A standing driver steers with a tiller whose upright spindle swivels in the vehicle's deck. This part holds the spindle's bearings. Heights are from the deck's top.

- Two 6207 bearings (35 × 72 × 17 mm) with a 43 mm sleeve between them; the stack's top is at +14 mm.
- A driver thrown against the tiller pushes with 900 N at +570 mm.
- Deck: 6 mm steel, an 86.5 mm hole, four M6 threads on a 104 mm circle.
- The spindle's 25 mm tail leaves below. A 48 mm friction washer rubs on the part's underside at −73 mm.
- A sensor hangs under it on two M4 screws, 60 mm apart.
- A 12 mm peg on the spindle, 50 mm from the axis, moves just above the part. Swivel must stop at ±90°.
- Quantity: 150 a year.

The push puts about 9.3 kN on the upper bearing, so that bearing should sit where the deck holds the housing. A 14 mm flange, 124 mm across, surrounds it, and below it an 86 mm barrel with a 7 mm wall drops through the deck.

Everything but the screw and peg holes is round, so I turn it from 6061-T6 bar and bore both seats in line. Aluminium also helps assembly: the bore is 0.025 mm under size, and warming to 80 °C opens it by 0.1 mm, so the bearings slide in without force on the balls.

The tipping moment of 513 Nm pulls the farthest flange screw with up to 2.8 kN, when the push runs along a diagonal; that is fair for M6. All four heads are sunk into the flange. The 8.5 mm floor carries the lower bearing, the M4 threads and the friction face.

Two 12 mm peg holes lie at ±103.8° from the spindle's middle position, so the pegs touch at exactly 90°.

CAD program (build123d, mm):

```python
"""Tiller housing. The spindle's axis is x = y = 0, and the deck's top lies at z = 958. In the middle position the spindle's peg stands toward -y."""

import math
from typing import NamedTuple
from build123d import *

UP = (0, 0, 1)
DOWN = (0, 0, -1)
LEFT = (1, 0, 0)
REAR = (0, 1, 0)
CUT = Mode.SUBTRACT
PITCH = {3: 0.5, 4: 0.7, 5: 0.8, 6: 1, 8: 1.25, 10: 1.5, 12: 1.75, 16: 2}
CLEARANCE = {2.9: 3.4, 3: 3.4, 3.5: 4, 4: 4.5, 4.8: 5.5, 5: 5.5, 6: 6.6, 8: 9, 10: 11, 12: 13.5, 16: 17.5}
CAP_HEAD = {3: 5.5, 4: 7, 5: 8.5, 6: 10, 8: 13, 10: 16, 12: 18}
GRIP_FIT = 0.025
WASHER = (6.4, 12, 1.6)
CAP = "ISO4762"


def sin(degrees):
    return math.sin(math.radians(degrees))


def cos(degrees):
    return math.cos(math.radians(degrees))


def tan(degrees):
    return math.tan(math.radians(degrees))


def at(x=0, y=0, z=0, way=UP, across=None):
    """A place whose z points along way."""
    return Plane(origin=(x, y, z), z_dir=way, x_dir=across or (REAR if abs(way[0]) == 1 else LEFT if way[0] == 0 else None)).location


def level(points, z=0, way=UP):
    return [at(x, y, z, way) for x, y in points]


def around(radius, angles, x=0, y=0):
    return [(x + radius * cos(a), y + radius * sin(a)) for a in angles]


def spaced(count, first=0):
    return [first + 360 * k / count for k in range(count)]


class Screws(NamedTuple):
    """A set of like screws. Each place lies under a head; frames repeats the set in the tractor."""
    name: str
    kind: str
    m: float
    length: float
    grip: float
    places: list
    frames: list = [Location()]

    def within(self, *frames):
        return self._replace(places=[f * p for f in frames for p in self.places], frames=[Location()])

    @property
    def under_washers(self):
        """The same holes, from the faces that the washers lie on."""
        return self._replace(places=[p * Pos(0, 0, -WASHER[2]) for p in self.places], grip=self.grip - WASHER[2])

    @property
    def fitted(self):
        return self.within(*self.frames)


DECK_TOP = 958
TILLER_Y = 55
SWIVEL_RANGE = 90
SWIVEL = Pos(0, TILLER_Y, 0)
TILLER_BEARING, BARREL_D, BARREL_FLANGE, BARREL_TOP, BARREL_FOOT, BEARING_GAP = (35, 72, 17), 86, 124, 972, 885, 43  # 6207
LOWER_SEAT = BARREL_TOP - 2 * TILLER_BEARING[2] - BEARING_GAP
PEG_D = 12
PEG_R = 50
PEG_ANGLE = SWIVEL_RANGE + 2 * math.degrees(math.asin(PEG_D / 2 / PEG_R))
PEGS = around(PEG_R, (-90 - PEG_ANGLE, -90 + PEG_ANGLE))
SENSOR_Z = (BARREL_FOOT - 37, BARREL_FOOT - 19)
BARREL_SCREWS = Screws("Tiller housing screw", CAP, 6, 12, 5, level(around(52, spaced(4, 45)), DECK_TOP + 5), [SWIVEL])
SENSOR_SCREWS = Screws("Tiller sensor screw", CAP, 4, 45, BARREL_FOOT - SENSOR_Z[0], level(around(30, (0, 180)), SENSOR_Z[0], DOWN), [SWIVEL])


def bends_of(points, closed):
    """For each corner (u, v) or (u, v, radius): where its arc starts, its middle, and where it ends."""
    out = []
    for k, p in enumerate(points):
        here = Vector(*p[:2])
        if len(p) < 3 or not closed and k in (0, len(points) - 1):
            out.append((here, None, here))
            continue
        a, b = [(Vector(*q[:2]) - here).normalized() for q in (points[k - 1], points[(k + 1) % len(points)])]
        half = a.get_angle(b) / 2
        out.append((here + a * p[2] / tan(half), here + (a + b).normalized() * p[2] * (1 / sin(half) - 1), here + b * p[2] / tan(half)))
    return out


def line_of(points, closed=True):
    corners = bends_of(points, closed)
    with BuildLine(mode=Mode.PRIVATE) as line:
        for k, (start, middle, end) in enumerate(corners):
            if middle is not None:
                ThreePointArc(start, middle, end)
            if closed or k < len(corners) - 1:
                Line(end, corners[(k + 1) % len(corners)][0])
    return line.wire()


def face_of(points):
    face = Face(line_of(points))
    return face if face.normal_at().Z > 0 else -face


def post(places, d, z0, z1, mode=Mode.ADD):
    with Locations(*[p * Pos(0, 0, (z0 + z1) / 2) for p in places]):
        Cylinder(d / 2, abs(z1 - z0), mode=mode)


def bore(places, d, z0, z1):
    post(places, d, z0, z1, CUT)


HERE = [Location()]


def chamfered(profile):
    """A closed profile of (diameter, z) or (diameter, z, chamfer), as points (radius, z)."""
    points, out = [Vector(p[0] / 2, p[1]) for p in profile], []
    for k, p in enumerate(profile):
        near = (points[k - 1], points[(k + 1) % len(points)]) if len(p) > 2 else ()
        out += [points[k] + (q - points[k]).normalized() * p[2] for q in near] or [points[k]]
    return [(p.X, p.Y) for p in out]


def turned(profile, places=HERE, mode=Mode.ADD):
    for place in places:
        revolve(place * Plane.XZ.location * face_of(chamfered(profile)), Axis(place), mode=mode)


def clear(screws, sunk=0):
    """Clearance holes; sunk is the height of the counterbore."""
    bore(screws.places, CLEARANCE[screws.m], 0, -screws.grip)
    if sunk:
        bore(screws.places, CAP_HEAD[screws.m] + 2, 0, sunk)


def tap(screws, through=0):
    """Tapped holes: through a wall of that thickness, or blind, with the tap drill's run-on and point."""
    m, top = screws.m, -screws.grip
    if through:
        return bore(screws.places, m, top, top - through)
    thread, core = -screws.length - 2 * PITCH[m], tap_drill(m)
    floor = thread - 2 * PITCH[m]
    with BuildPart() as hole:
        turned([(0, top), (m, top), (m, thread), (core, thread), (core, floor), (0, floor - core / 2 / tan(59))])
    with Locations(*screws.places):
        add(hole.part, mode=CUT)


def tap_drill(m):
    return round(m - PITCH[m] + 0.01, 1)


SLEEVE_BORE = 65
BARREL_FLOOR = LOWER_SEAT - 1.5
TILLER_HOUSING = [(30, BARREL_FOOT, 0.5), (BARREL_D, BARREL_FOOT, 1), (BARREL_D, DECK_TOP), (BARREL_FLANGE, DECK_TOP, 0.5), (BARREL_FLANGE, BARREL_TOP, 1), (TILLER_BEARING[1] - GRIP_FIT, BARREL_TOP, 0.8),
                  (TILLER_BEARING[1] - GRIP_FIT, LOWER_SEAT), (SLEEVE_BORE, LOWER_SEAT), (SLEEVE_BORE, BARREL_FLOOR), (30, BARREL_FLOOR)]

with BuildPart() as part:
    turned(TILLER_HOUSING)
    clear(BARREL_SCREWS, 10)
    tap(SENSOR_SCREWS, BARREL_FLOOR - BARREL_FOOT)
    bore(level(PEGS), PEG_D, DECK_TOP, BARREL_TOP)

result = part.part
```
